The front of a robot's deck rests on two uprights, one each side of a lidar. Design one upright.

Datum: the top of the lidar's seat for heights, the lidar's axis for the rest. The seat is a 15 mm aluminium plate that ends 86 mm to the side, and can be screwed from below before it is mounted. A bar hangs down from the deck; its outer face is 74 mm from the axis, and it has M5 threads at 20 and 61 mm height. Your piece stands outside that bar and is joined to it there. The plate above the bar starts at 90 mm, and heights vary by half a millimetre from robot to robot.

The lidar looks out between 10 and 72 mm, so hide as little as possible. Load per side: 250 N down and 100 N fore and aft at the top. Outdoors, 80 a year.

What counts here is a narrow outline in the lidar's view and a wide stand below it. I cut the pillar from 10 mm 6061-T6 plate by laser, so the whole outline costs one pass, and powder-coat it.

The stem is 24 mm wide. Only the lowest 10 mm spread to 44 mm, with 9 mm radii above; a 4 mm strip at the top has the same width and lies above the view. Two M4 threads, 28 mm apart, take screws from under the seat. The fore-and-aft load makes 100 N x 90 mm = 9 N m. Tipping about the foot's edge, the far screw pulls with 9 N m / 36 mm = 250 N, which is little for an M4.

Two upright slots at 20 and 61 mm, 5.5 mm wide and 6.5 mm long, take the M5 screws to the bar. The play of round 5.5 mm holes wouldn't take up the half millimetre: it is 0.5 mm in all, and some 0.08 mm of powder on the walls leaves 0.34 mm, so they would miss by 0.16 mm, with nothing over for the holes' own places. The slots leave 1.3 mm when coated; the 10 mm counterbores give the 8.5 mm heads as much. Counterbores 5.5 mm deep sink the heads. The pillar is 89 mm high, so it stays 1 mm clear of the plate above, and the load passes through the joint. There the screws' grip carries it: at 4 kN each and a friction of 0.15, the two hold 1.2 kN against 250 N.

The model, in build123d:

```python
"""Pillar. Stands on the seat: drawn in x and height, about its middle plane."""

from build123d import *

SIDES = (-1, 1)
PITCH = {2.5: 0.45, 3: 0.5, 4: 0.7, 5: 0.8, 6: 1, 8: 1.25, 10: 1.5, 12: 1.75, 16: 2, 20: 1.5}  # M20 is the fine thread of cable glands
CLEAR = {3: 3.4, 4: 4.5, 5: 5.5, 6: 6.6, 8: 9, 10: 11}
DECK_Z = 550
PLINTH = (142, 172)
PLINTH_Z = (345, 441)
SEAT_T = 15
CROWN_T = 4
PILLAR_W, PILLAR_FOOT, PILLAR_T, PILLAR_SCREWS_Z = 24, 44, 10, (476, 517)
PILLAR_SLOT = 6.5  # upright: takes up half a millimetre in height, also when coated
SEAT_Z = PLINTH_Z[1] + SEAT_T
CUT = Mode.SUBTRACT


def corners(a, b):
    return [(i * a / 2, j * b / 2) for i in SIDES for j in SIDES]


def facing(point, way):
    return Location(Plane(point, z_dir=way))


def half_section(*points):
    """The (r, z) outline of a round piece."""
    return Face(Wire.make_polygon([(r, 0, z) for r, z in points]))


def tapped(d, depth):
    """A blind thread down from the current places, with the tap drill's run-out and point."""
    core, floor = (d - PITCH[d]) / 2, -depth - 2 * PITCH[d]
    section = half_section((0, 0), (d / 2, 0), (d / 2, -depth), (core, -depth), (core, floor), (0, floor - 0.6 * core))
    add(Solid.revolve(section, 360, Axis.Z), mode=CUT)


PILLAR_Y = PLINTH[1] / 2 - PILLAR_T / 2 - 2
PILLAR_H = DECK_Z - CROWN_T - SEAT_Z - 1
PILLAR_FEET = corners(28, 2 * PILLAR_Y)

flare = (PILLAR_FOOT - PILLAR_W) / 2
with BuildPart() as pillar:
    with BuildSketch():
        Rectangle(PILLAR_FOOT, PILLAR_H, align=(Align.CENTER, Align.MIN))
        with Locations(*[(s * (PILLAR_W + PILLAR_FOOT) / 2, PILLAR_H / 2 + 3) for s in SIDES]):
            RectangleRounded(PILLAR_FOOT, PILLAR_H - 14, flare - 1, mode=CUT)
        with Locations(*[(0, z - SEAT_Z) for z in PILLAR_SCREWS_Z]):
            SlotOverall(PILLAR_SLOT, CLEAR[5], rotation=90, mode=CUT)
    extrude(amount=PILLAR_T / 2, both=True)
    with Locations(*[(0, z - SEAT_Z, PILLAR_T / 2) for z in PILLAR_SCREWS_Z]):
        Hole(5, 5.5)  # counterbores for the heads
    with Locations(*[facing((x, 0, 0), (0, -1, 0)) for x, _ in PILLAR_FEET[::2]]):
        tapped(4, 6)

result = pillar.part
```
